Two wheels of a walking toy are driven from a slip clutch between them, and this piece carries the torque to both, up to 0.09 N m to one side if the other hangs free, at 55 rpm. Measured from the toy's middle, plastic axle ends begin at 22 mm on each side, with 5 mm hexagon sockets that stop at 34 mm and narrow to 4.92 mm across flats in their last 5.5 mm; a clutch hub and a spring seat, both with hexagon bores for 5 mm, are held against 8 N of spring force by DIN 6799 size 4 clips whose inner faces lie at 10.8 mm on either side. The toy lives indoors, and 50,000 are needed a year.

Hub, spring seat and both axle ends have hexagon bores for 5 mm, so bright hexagon bar already has the finished section. It drives them all without keys or flats. A round bar would need milling at four places.

I saw it to 68 mm, which fills both sockets to their stops. Each end is faced and chamfered down to 4.8 mm, so that it finds its way into the tight part of the socket. Two grooves, 4 mm at the bottom and 0.75 wide, take the 0.7 mm clips.

The groove is the weakest section: 16 x 90 / (π x 4³) = 7 MPa in torsion. Strength therefore doesn't choose the steel, and I take the free-cutting grade for quick grooving. Tumbling removes the burrs, and 5 µm of zinc keeps rust off.

The model, in CadQuery:

```python
"""Shaft."""

import math

import cadquery as cq

OUTPUT_X = -7.6
SHAFT_FLATS = 5
SHAFT_LONG = 68
SHAFT_END = 4.8
CLUTCH_THICK = 3.2
CLIP_GROOVE = 4
CLIP_THICK = 0.7
CLIP_X, GROOVE_WIDE = CLUTCH_THICK - OUTPUT_X, CLIP_THICK + 0.05

end, r = SHAFT_LONG / 2, SHAFT_END / 2
shaft = cq.Workplane("XY").polygon(6, SHAFT_FLATS / math.cos(math.pi / 6)).extrude(end, both=True)
for s in (-1, 1):
    chamfer = (
        cq.Workplane("XZ")
        .polyline([(r, s * end), (r + 1, s * end), (r + 1, s * (end - 1))])
        .close()
        .revolve(360, (0, 0, 0), (0, 1, 0))
    )
    groove = (
        cq.Workplane("XY", origin=(0, 0, s * (CLIP_X + GROOVE_WIDE / 2)))
        .circle(SHAFT_FLATS)
        .circle(CLIP_GROOVE / 2)
        .extrude(GROOVE_WIDE / 2, both=True)
    )
    shaft = shaft.cut(chamfer).cut(groove)

result = shaft
```
